This hook keeps a centrifuge's lid shut until a solenoid or a hand-pulled cord draws it aside. Datum: its pivot, u to the right, v up.

- Pivot: a 4.94 mm journal with 3.3 mm between its shoulders.
- Striker on the lid: a 2 mm blade at u ±1 that comes down from above and must push the hook aside. Shut, its tip is at v 26 and its eye, 5.4 wide, spans v 31 to 40.
- Solenoid: a 3 mm pin at v -32, moving 5.6 straight to the right to release; a spring returns it.
- Cord: 0.8 mm, looped on near v -40.
- Home stop: a 3 mm pin at (-6.5, -22). A switch lever touches the same side, u -5, at v -38 to -45.
- Load: 120 N upward from the blade; it must not open the hook.
- Drips, ethanol; 3,000 a year.

The load must not turn the hook, so its catching face lies straight above the pivot. The neck has to pass beside the blade, 8 mm off that line. At 6 x 3 it sees 120 x 8 / 18 + 7 = 60 MPa, easy for stainless 304. A flat 3 mm laser-cut piece is enough, tumbled so that it slides, except at the pivot's bore. There the 4.94 journal leaves only 0.06 mm of play, and a laser holds about 0.1 either way, so the bore is cut at 4.7 and reamed to 5.0.

The nose reaches 2 mm past the blade's far face, and its underside at v 31.7 leaves 0.7 mm to drop into the eye. Its top slopes at 39° from upright, so the falling blade pushes it aside. Ten degrees of turn moves the nose about 5.5 mm and clears the blade by 1.5.

The solenoid's pin moves straight while the hook turns, so it runs in a slot, 5.4 x 3.2. The tail is 10 wide; its left edge at u -5 meets both stop and switch. A 3 mm hole at v -40 takes the cord.

CAD program (build123d, mm):

```python
"""Hook."""

from build123d import *

LOCK = Plane((-156.5, 0, 150), x_dir=(0, -1, 0), z_dir=(-1, 0, 0))
HOOK_T = 3
HOOK_CORD = -40
PLUNGER_V = -32
EYE_Z = 181
CUT = Mode.SUBTRACT


def outline(points):
    """A face through corners (x, y), or (x, y, radius) where one is rounded."""
    with BuildSketch() as s:
        Polygon(*[p[:2] for p in points], align=None)
        for x, y, r in (p for p in points if len(p) == 3):
            fillet(s.vertices().sort_by_distance((x, y, 0))[0], r)
    return s.face()


nose, tail = EYE_Z + 0.7 - LOCK.origin.Z, HOOK_CORD - 5
with BuildPart() as p:
    with BuildSketch():
        add(outline([(3, nose), (3, nose + 1, 0.5), (-3, nose + 8.5, 2), (-11, nose + 8.5, 3), (-11, 0, 5), (-5, -8, 3), (-5, tail, 3), (5, tail, 3),
                     (5, -8, 3), (7, -3, 3), (7, 5, 3), (-5, 9, 2), (-5, nose, 1)]))
        Circle(2.5, mode=CUT)
        with Locations((0, PLUNGER_V)):
            SlotOverall(5.4, 3.2, rotation=90, mode=CUT)
        with Locations((0, HOOK_CORD)):
            Circle(1.5, mode=CUT)
    extrude(amount=HOOK_T)

result = p.part
```
